- Keeps a toothed belt from running off the open end of its pulley, in the wrist of a robot arm.
- Datum: the pulley's end face, 30.7 mm across its teeth; the tooth grooves are 2.2 mm deep. The pulley is steel.
- An 8 mm shaft ends level with that face.
- Belt: HTD 5M, 9 mm wide on 11 mm teeth; its back stands 1.7 mm above them. It is slipped on over this end, so the part is fitted afterwards and comes off for a belt change.
- A cover's roof lies 11 mm above the face.
- The belt's edge rubs with a few newtons, at up to 5,500 rpm.
- Closed in and dry.
- Two in each robot, 600 a year.

Because the belt goes on over this end, the flange has to be a separate disc. I laser-cut it from 1.5 mm DC01 sheet, 34 mm across, so it stands 1.65 mm above the teeth: nearly level with the belt's back.

Two M3 screws hold it, opposite each other on an 18 mm circle. There they bite into solid steel, well inside the tooth grooves, and they balance each other at speed. With their heads the stack is 4.5 mm high, far below the cover.

The 9 mm hole in the middle clears the shaft's end, so the disc beds on the pulley even if the shaft stands slightly proud. Tumbling takes off the sharp laser edge that would cut the belt, and a thin zinc coat keeps rust off.

The model, in build123d:

```python
"""Upper belt flange."""

import math
from typing import NamedTuple
from build123d import *

CUT = Mode.SUBTRACT
WAYS = {"+X": (1, 0, 0), "-X": (-1, 0, 0), "+Y": (0, 1, 0), "-Y": (0, -1, 0), "+Z": (0, 0, 1), "-Z": (0, 0, -1)}


def facing(way, x=0, y=0, z=0):
    """The plane through a point that looks along an axis."""
    return Plane((x, y, z), x_dir=WAYS["+Y" if "X" in way else "+X"], z_dir=WAYS[way])


def polar(radius, angle):
    return radius * math.cos(math.radians(angle)), radius * math.sin(math.radians(angle))


def circle_of(count, diameter, start=0):
    return [polar(diameter / 2, start + 360 * k / count) for k in range(count)]


class Thread(NamedTuple):
    pitch: float
    clearance: float
    head: float
    sink: float
    key: float


METRIC = {3: Thread(0.5, 3.4, 5.5, 6, 2.5), 4: Thread(0.7, 4.5, 7, 8, 3), 5: Thread(0.8, 5.5, 8.5, 9.5, 4),
          6: Thread(1, 6.6, 10, 11, 5), 8: Thread(1.25, 9, 13, 14, 6), 10: Thread(1.5, 11, 16, 17.5, 8),
          12: Thread(1.75, 13.5, 18, 20, 10), 16: Thread(2, 17.5, 24, 26, 14), 20: Thread(2.5, 22, 30, 34, 17)}
KEY_LENGTHS = {8: 8, 11: 16, 15: 10, 19: 25, 22: 25, 40: 25}


class Screws(NamedTuple):
    """Screws across one joint face. Its plane looks toward the heads, which bear at grip above it."""
    size: int
    length: int
    grip: float
    points: list
    plane: Plane = Plane.XY
    fine: float = 0

    @property
    def pitch(self):
        return self.fine or METRIC[self.size].pitch

    def on(self, plane):
        return self._replace(plane=plane)

    @property
    def tap_depth(self):
        return math.ceil(self.length - self.grip + 1.5 * self.pitch)

    @property
    def drill_depth(self):
        return math.ceil(self.tap_depth + 2 * self.pitch)

    @property
    def core(self):
        return round(self.size - self.pitch + 0.01, 1)

    def places(self, frame=Location()):
        return [frame * self.plane.location * Pos(x, y, self.grip) for x, y in self.points]

    def threads(self, depth=None):
        spot = self.plane.from_local_coords
        return [{"male": False, "d": self.size, "pitch": self.pitch,
                 "from": spot((x, y, 0)), "to": spot((x, y, -(depth or self.tap_depth)))} for x, y in self.points]


class Mitre(NamedTuple):
    """A bevel gear for a 1:1 pair. Distances run from the apex; the sign of the spiral angle is its hand."""
    module: float
    teeth: int
    face: float
    bore: float
    hub: float
    screw: int
    screw_at: float
    back: float
    nose: tuple
    spiral: float = 0

    @property
    def key_at(self):
        return self.nose[1] - KEY_LENGTHS[self.bore] / 2 - LEAD_IN


LEAD_IN = 0.5
WRIST_HUB = (34, 7)
SMALL_MITRE = Mitre(1.25, 18, 4.5, 8, 17, 3, 15.5, 18.5, (10.5, 19))
BELT_FLANGE_SCREWS = Screws(3, 6, 1.5, circle_of(2, 18, 90), facing("-Z"))


def outline(corners):
    """A face through (x, y) corners; a third number rounds that corner."""
    clockwise = sum(a[0] * b[1] - a[1] * b[0] for a, b in zip(corners, [*corners[1:], corners[0]])) < 0
    face = Face(Wire.make_polygon([corner[:2] for corner in corners][::-1 if clockwise else 1]))
    for x, y, *radius in corners:
        if radius:
            face = face.fillet_2d(radius[0], [face.vertices().sort_by_distance((x, y, 0))[0]])
    return face if face.normal_at().Z > 0 else -face


def turned(profile, at=Plane.XY, mode=Mode.ADD):
    """Revolves (radius, height) corners about the plane's normal."""
    revolve(Plane(at.origin, at.x_dir, -at.y_dir) * outline(profile), Axis(at.origin, at.z_dir), mode=mode)


def ring(outside, bore, start, end, at=Plane.XY, mode=Mode.ADD):
    turned([(bore / 2, start), (outside / 2, start), (outside / 2, end), (bore / 2, end)], at, mode)


def holes(points, diameter, start, end, at=Plane.XY):
    with BuildSketch(at.offset(start)) as sketch:
        with Locations(*points):
            Circle(diameter / 2)
    extrude(sketch.sketch, end - start, dir=at.z_dir, mode=CUT)


def cleared(screws, sunk_from=None):
    """Clearance holes, counterbored if the piece rises to sunk_from."""
    holes(screws.points, METRIC[screws.size].clearance, 0, screws.grip, screws.plane)
    if sunk_from:
        holes(screws.points, METRIC[screws.size].sink, screws.grip, sunk_from, screws.plane)


with BuildPart() as flange:
    ring(WRIST_HUB[0], SMALL_MITRE.bore + 1, 0, BELT_FLANGE_SCREWS.grip)
    cleared(BELT_FLANGE_SCREWS.on(Plane.XY))

result = flange.part
```
